Behind a small robot's torso stands a warm circuit board, 92 mm wide, that reaches from 40 to 88 mm above the hip axes. Its cover must guard it from a 55 N knock and from falls, and carry two bought parts: a snap-in rocker switch (cut-out 13.5 × 8.5 mm, panel 0.8 to 2 mm) and a radio receiver of 36 × 44 × 18 mm with two M2 threads 24 mm apart. Four M3 standoffs at ±41.5 mm from the centre plane, at heights 58 and 83, end 20.1 mm behind the torso frame, which is 120.4 mm wide. The board has a notch for the switch's tabs, 11 mm wide and 18 mm deep, in its upper edge, centred 4.5 mm to the robot's left. Plugs are pulled at the board's upper and lower edges, so both must stay within reach. We build 300 robots a year.

One channel of 1.5 mm aluminium does this: laser cut, both sides bent up, powder coated. The thickness suits the switch's snaps. Top and bottom stay open for the plugs, and the sides stop 0.3 mm short of the frame.

The switch sits over the board's notch. The receiver is mounted beside it and stands 18 mm out, so that in a fall it meets the floor before the rocker does. It covers one of the four standoffs; that one only props the sheet under it, and three screws hold the cover.

Vents are 3 × 13 mm slots in two rows of four, with 4 mm ribs between. A 55 N knock on one rib gives 55 × 13 / 8 = 89 N mm, or 60 MPa. A single row of 30 mm slots would give 137 MPa before the cover's own bending is added. Each side has a 3 × 25 mm strap slot.

The part in FreeCAD (millimetres):

```python
"""Back cover. Its x runs to the robot's left from the centre plane, its y up from the hip axes; its inner face lies on z = 0, and the sides rise toward the torso."""

import FreeCAD as App
import Part
from FreeCAD import Vector

SHEET = 1.5  # frame; every inside bend radius is one thickness
COAT = 0.05  # powder, on each face
M2_CLEAR = 2.4
M3_CLEAR = 3.6
SERVO_HEIGHT = 40.4
SERVO_FACE = SERVO_HEIGHT / 2
DISC_FACE = 24.5
SWITCH_CUT_L = 13.5
SWITCH_CUT_W = 8.5
YOKE_REACH = 24
SHOULDER_X = 87
SHOULDER_SERVO_X = SHOULDER_X - YOKE_REACH - DISC_FACE
SIDE_X = SHOULDER_SERVO_X + SERVO_FACE  # inside of a side plate
INSIDE_Y = SERVO_FACE + COAT  # inside of the front and the rear plate, whose coat lies on the hip servos
TORSO_X, TORSO_Y = SIDE_X + SHEET, INSIDE_Y + SHEET  # outside of the frame
WAIST_Z = 40
BOARD_POST = 8  # from the rear plate's inner face
BACK_POST = 12
COVER_GAP = 0.3  # from a cover's sides to the frame
STRAP_SLOT, STRAP_SLOT_Y, STRAP_SLOT_Z = (3, 25), 27, 63
BACK_TOP = 90
VENT, VENT_PITCH, VENTS, VENT_AT = (3, 13), (7, 17), (4, 2), (-21, 65)
SWITCH_AT = (4.5, 79)  # beside the receiver, which keeps the floor off it in a fall
RECEIVER_AT = (38, 56)
RECEIVER_SCREW_SPAN = 24
BOARD_THICKNESS = 1.6
BOARD_SCREWS = [(x, z) for x in (-41.5, 41.5) for z in (58, 83)]
BACK_SCREWS = [BOARD_SCREWS[k] for k in (0, 1, 3)]  # the fourth standoff props the cover under the receiver
BOARD_Y = INSIDE_Y + BOARD_POST
BACK_Y = BOARD_Y + BOARD_THICKNESS + BACK_POST  # inside of the back cover

BELOW, THROUGH = -2 * SHEET, 3 * SHEET  # start and length of the cuts through the back


def holes(points, diameter=M2_CLEAR):
    return [Part.makeCylinder(diameter / 2, THROUGH, Vector(x, y, BELOW)) for x, y in points]


def slot(at, size, through):
    """Gives the cutter of a slot that is long in y, from its middle at along through."""
    width, length = size
    side = through.cross(Vector(0, 1, 0)).normalize() * (width / 2)
    tip = Vector(0, width / 2, 0)
    reach = Vector(0, (length - width) / 2, 0)
    low, high = at - reach, at + reach
    outline = Part.Wire([
        Part.LineSegment(low + side, high + side).toShape(),
        Part.Arc(high + side, high + tip, high - side).toShape(),
        Part.LineSegment(high - side, low - side).toShape(),
        Part.Arc(low - side, low - tip, low + side).toShape(),
    ])
    return Part.Face(outline).extrude(through)


RECEIVER_SCREWS = [(RECEIVER_AT[0], RECEIVER_AT[1] + y) for y in (RECEIVER_SCREW_SPAN / 2, -RECEIVER_SCREW_SPAN / 2)]

height = BACK_TOP - WAIST_Z
rim = BACK_Y - TORSO_Y - COVER_GAP  # top of the sides

# back and sides
section = [
    (-TORSO_X, rim), (-TORSO_X, -SHEET), (TORSO_X, -SHEET), (TORSO_X, rim),
    (SIDE_X, rim), (SIDE_X, 0), (-SIDE_X, 0), (-SIDE_X, rim),
]
outline = Part.makePolygon([Vector(x, WAIST_Z, z) for x, z in section + section[:1]])
cover = Part.Face(outline).extrude(Vector(0, height, 0))

# bends, inside and outside
for x, z, radius in ((SIDE_X, 0, SHEET), (TORSO_X, -SHEET, 2 * SHEET)):
    cover = cover.makeFillet(radius, [
        e for e in cover.Edges
        if abs(abs(e.CenterOfMass.x) - x) < 0.01 and abs(e.CenterOfMass.z - z) < 0.01
    ])

# free corners of the sides
cover = cover.makeFillet(1, [
    e for e in cover.Edges
    if abs(e.CenterOfMass.z - rim) < 0.01 and abs(e.Length - SHEET) < 0.01
])

cuts = holes(BACK_SCREWS, M3_CLEAR) + holes(RECEIVER_SCREWS)
cuts.append(Part.makeBox(
    SWITCH_CUT_W, SWITCH_CUT_L, THROUGH,
    Vector(SWITCH_AT[0] - SWITCH_CUT_W / 2, SWITCH_AT[1] - SWITCH_CUT_L / 2, BELOW),
))
for i in range(VENTS[0]):
    for j in range(VENTS[1]):
        x = VENT_AT[0] + (i - (VENTS[0] - 1) / 2) * VENT_PITCH[0]
        y = VENT_AT[1] + (j - (VENTS[1] - 1) / 2) * VENT_PITCH[1]
        cuts.append(slot(Vector(x, y, BELOW), VENT, Vector(0, 0, THROUGH)))

# one cut makes the strap slots of both sides
strap_at = Vector(-TORSO_X - 1, STRAP_SLOT_Z, BACK_Y - STRAP_SLOT_Y - STRAP_SLOT[0])
cuts.append(slot(strap_at, STRAP_SLOT, Vector(2 * TORSO_X + 2, 0, 0)))

result = cover.cut(cuts)
Part.show(result)
```
